Design the shelf for a drone's electronics, between two bulkheads whose facing surfaces lie at y = 580 and y = 880 (y aft, x from the centreline). Its top is at z = 193. Both bulkheads are 3 mm thick, with slots 12.2 x 3.2 mm at x = ±52; the front slots are shared with a tab from the other side. The skin allows about ±90 mm of width in front and ±63 behind.

On top go an autopilot, 44 x 84 mm at (0, 710); a radio, 26 x 50 mm at (38, 735); and a motor controller, 34 x 66 mm at (0, 809), whose M3 lugs are 44 mm apart and which needs air underneath. Cables are tied down at (0, 596), (±24, 596), (-38, 700), (60, 715), (32, 855), (16, 869) and (0, 875). The units weigh 0.2 kg and see 3 g. 150 a year, as light as you can.

At 3 g the units load the shelf with only about 6 N, so stiffness for handling and low weight decide. I use 3 mm plywood, which also fits the 3.2 mm slots, and laser-cut it: the many openings then cost only cutting time.

The edges follow the skin on both sides, so the tray can be bonded along its length. The rear tabs are 3 mm long and fill their bulkhead. The front ones are 1.4 mm, so that two tabs can meet in one slot.

Six windows lighten the plate where nothing stands. A seventh, 22 x 50 mm, lies under the controller and lets air reach its base; beside it are two 3.4 mm holes for the lugs. Each cable point is a pair of 3 x 6 mm slots with a 6 mm bridge between them, so an ordinary tie holds the bundle without a separate clip.

The part in CadQuery (millimetres):

```python
"""Avionics tray."""

import math
import cadquery as cq

BOND = 0.15
HULL_WALL = 1.0
NOSE = -3
TAIL_END = 1345
HULL_ROWS = [  # y, half width, keel, widest line, spine
    (NOSE, 0, 158, 158, 158), (17, 38, 123, 161, 203), (67, 65, 103, 167, 233), (147, 83, 91, 176, 258), (257, 92, 84, 186, 277),
    (397, 95, 79, 194, 288), (547, 93, 78, 200, 289), (697, 84, 90, 205, 283), (847, 69, 114, 211, 277), (997, 53, 148, 219, 272),
    (1127, 41, 181, 229, 270), (1237, 33, 201, 237, 270), (TAIL_END, 28, 215, 243, 271)]
HULL_FULLNESS, HULL_DRAFT = 2.5, 0.025
PLY = 3
REAR_FRAME = 577
AFT_FRAME = 880
FLOOR_Z, DECK_Z = 110, 193  # tops of the battery tray, and of the payload and avionics trays
TAB_X, TAB_W = {FLOOR_Z: 22, DECK_Z: 52}, 12
TIE_W, TIE_L, TIE_BRIDGE = 3, 6, 6  # a pair of slots for a cable tie
TIES = {"Battery": {"airspeed front": (-52, 222), "airspeed back": (-57, 322)},
        "Payload": {"loom front": (0, 471.5), "pusher front": (-18, 471.5), "tail front": (18, 471.5), "left wing": (36, 471.5), "right wing": (-36, 471.5)},
        "Avionics": {"loom back": (0, 596), "pusher middle": (-24, 596), "pusher back": (-38, 700), "phases": (0, 875), "aerial": (16, 869),
                     "tail middle": (24, 596), "tail side": (60, 715), "tail back": (32, 855)}}
PUSHER_ESC_Y = 809
ESC_LUGS = 44


def mix(a, b, t):
    return a + (b - a) * t


def batten(xs, ys):
    """The natural cubic spline through the points."""
    steps = [b - a for a, b in zip(xs, xs[1:])]
    slopes = [(b - a) / h for a, b, h in zip(ys, ys[1:], steps)]
    factors, bends = [0.0], [0.0]
    for k in range(1, len(steps)):
        pivot = 2 * (steps[k - 1] + steps[k]) - steps[k - 1] * factors[-1]
        factors.append(steps[k] / pivot)
        bends.append((6 * (slopes[k] - slopes[k - 1]) - steps[k - 1] * bends[-1]) / pivot)
    bends.append(0.0)
    for k in range(len(steps) - 1, 0, -1):
        bends[k] -= factors[k] * bends[k + 1]

    def value(x):
        k = min(max(sum(start <= x for start in xs) - 1, 0), len(steps) - 1)
        t = (x - xs[k]) / steps[k]
        return mix(ys[k], ys[k + 1], t) - steps[k] ** 2 * t * (1 - t) * ((2 - t) * bends[k] + (1 + t) * bends[k + 1]) / 6
    return value


HULL_LINES = [batten([math.sqrt(row[0] - NOSE) for row in HULL_ROWS], [row[k] for row in HULL_ROWS]) for k in (1, 2, 3, 4)]


def station(y, inset=0.0):
    """Half width, keel, widest line and spine of the fuselage at y, inset under its skin."""
    def at(where):
        return [line(math.sqrt(where - NOSE)) for line in HULL_LINES]
    return [a + way * inset * math.hypot(1, (b - a) / 0.01) for a, b, way in zip(at(y), at(y + 0.01), (-1, 1, 0, -1))]


def hull_width(y, z, inset):
    half, keel, mid, spine = station(y, inset)
    x = half
    for _ in range(6):
        x = half * (1 - (abs(z - mid) / ((spine - mid if z > mid else mid - keel) - HULL_DRAFT * x)) ** HULL_FULLNESS) ** (1 / HULL_FULLNESS)
    return x


def tray(front, back, top, tabs, windows, holes, ties):
    """A tray from skin to skin, with tabs of these lengths into the bulkheads at its ends."""
    edge = [(hull_width(y, top - PLY, HULL_WALL + BOND), y) for y in (mix(front, back, k / 12) for k in range(13))]
    other = [(-x, y) for x, y in reversed(edge)]
    base = cq.Workplane("XY", origin=(0, 0, top - PLY))
    plate = (
        base.moveTo(*edge[0])
        .spline(edge[1:], includeCurrent=True)
        .lineTo(*other[0])
        .spline(other[1:], includeCurrent=True)
        .close()
        .extrude(PLY)
    )
    for y, length in zip((front, back), tabs):
        plate = plate.union(base.pushPoints([(TAB_X[top], y), (-TAB_X[top], y)]).rect(TAB_W, 2 * length).extrude(PLY))
    for x, y, width, length in windows:
        plate = plate.cut(base.center(x, y).rect(width, length).extrude(PLY).edges("|Z").fillet(min(width, length) * 0.3))
    plate = plate.cut(base.pushPoints(holes).circle(1.7).extrude(PLY))
    slots = [(x + s * (TIE_BRIDGE + TIE_W) / 2, y) for x, y in ties.values() for s in (1, -1)]
    return plate.cut(base.pushPoints(slots).rect(TIE_W, TIE_L).extrude(PLY))


windows = [(s * x, *rest) for s in (1, -1) for x, *rest in ((60, 636, 34, 92), (47, 806, 24, 68))] + [(0, PUSHER_ESC_Y, 22, 50), (0, 634, 70, 52), (-50, 736, 40, 54)]

result = tray(REAR_FRAME + PLY, AFT_FRAME, DECK_Z, (PLY / 2 - 0.1, PLY), windows, [(s * ESC_LUGS / 2, PUSHER_ESC_Y) for s in (1, -1)], TIES["Avionics"])
```
